This is one of two outer arms in the lift's upper stage. Datum: centre pin, y to the rear and z up, square to the arm, in mm.

Welded-in bosses carry the pins: 34 diameter at (0, 0) and at the front stage pin (-835, -15), 30 at the carrier's pivot (835, 15). The first two pins have flags with M6 screws 24 to the rear of each axis. The arm has 25 of width. Closed, it lies on the arm below by two 17.3 high pads with 6 mm studs, at y ±768.

The carrier's underside is 26 above its pivot, and the arm swings from 2° to 55° under it. A 13 mm conduit runs inside from the front and must leave downward at the rear.

Worst load: 1.4 kN down at the carrier's pivot, with 22 kN of thrust between the front and centre pins. 200 a year.

The conduit calls for a hollow arm, and the width allows 25 mm: 70 x 25 x 3 tube in S355, 1718 mm long, sawn, then milled and tapped in a jig.

The centre hole is the weak section. Bending is 1.4 kN x 835 mm = 1.17 kN m, about 155 MPa, and the thrust adds some 70 MPa. That is about 225 MPa before the welded boss helps, against a yield of 355.

The boss holes are 0.2 mm over size for the weld. The flags' M6 holes go through both walls, as one 3 mm wall gives little thread. The pads' holes pierce only the underside.

At the rear, the upper corner loses 16 x 16 mm. Uncut, it would swing 31 mm above the pivot and hit the carrier; cut, it passes by 4 mm. The lower corner is cut on a long slant, and that opening faces down for the conduit. The front end has a small chamfer beside its pin.

CAD program (CadQuery, mm):

```python
"""Upper outer arm."""

import cadquery as cq

ARM_H, ARM_W, ARM_WALL, ARM_R = 70, 25, 3, 4
HALF_ARM, PIN_OFF, OVERHANG = 835, 15, 24  # the end pins lie off the tube's middle, so that the stack closes flat
BOSS_D = 30
STAGE_BOSS_D = 34
WELD_GAP = 0.2
FLAG_REACH = 24
ARM_END = HALF_ARM + OVERHANG
PADS = [(0, s * 768) for s in (-1, 1)]
NOSE = [(ARM_END, PIN_OFF - 10), (ARM_END - 45, -ARM_H / 2), (ARM_END, -ARM_H / 2)]  # the slant under this arm's rear pin; inner arms have it at both ends
CORNER = [(-ARM_END + 11, -ARM_H / 2), (-ARM_END, -ARM_H / 2 + 12), (-ARM_END, -ARM_H / 2)]  # the chamfer beside an end pin
TOP_CORNER = [(ARM_END - 16, ARM_H / 2), (ARM_END, ARM_H / 2 - 16), (ARM_END, ARM_H / 2)]  # it passes the carrier's underside by 4 at any height

UPPER_FLAGS = [(FLAG_REACH, 0), (FLAG_REACH - HALF_ARM, -PIN_OFF)]


def box_section(w, h, wall, r, length):
    """A rounded box tube along y, centred on the origin."""
    bore = cq.Workplane("XY").box(w - 2 * wall, length, h - 2 * wall).edges("|Y").fillet(r - wall)
    return cq.Workplane("XY").box(w, length, h).edges("|Y").fillet(r).cut(bore)


corners = (
    cq.Workplane("YZ")
    .polyline(NOSE).close()
    .polyline(CORNER).close()
    .polyline(TOP_CORNER).close()
    .extrude(ARM_W, both=True)
)

bosses = (
    cq.Workplane("YZ")
    .pushPoints([(-HALF_ARM, -PIN_OFF), (0, 0)])
    .circle((STAGE_BOSS_D + WELD_GAP) / 2)
    .pushPoints([(HALF_ARM, PIN_OFF)])
    .circle((BOSS_D + WELD_GAP) / 2)
    .extrude(ARM_W, both=True)
)

flags = cq.Workplane("YZ").pushPoints(UPPER_FLAGS).circle(6 / 2).extrude(ARM_W, both=True)
pads = cq.Workplane("XY").pushPoints(PADS).circle(6 / 2).extrude(-ARM_H)

result = (
    box_section(ARM_W, ARM_H, ARM_WALL, ARM_R, 2 * ARM_END)
    .cut(corners)
    .cut(bosses)
    .cut(flags)
    .cut(pads)
)
```
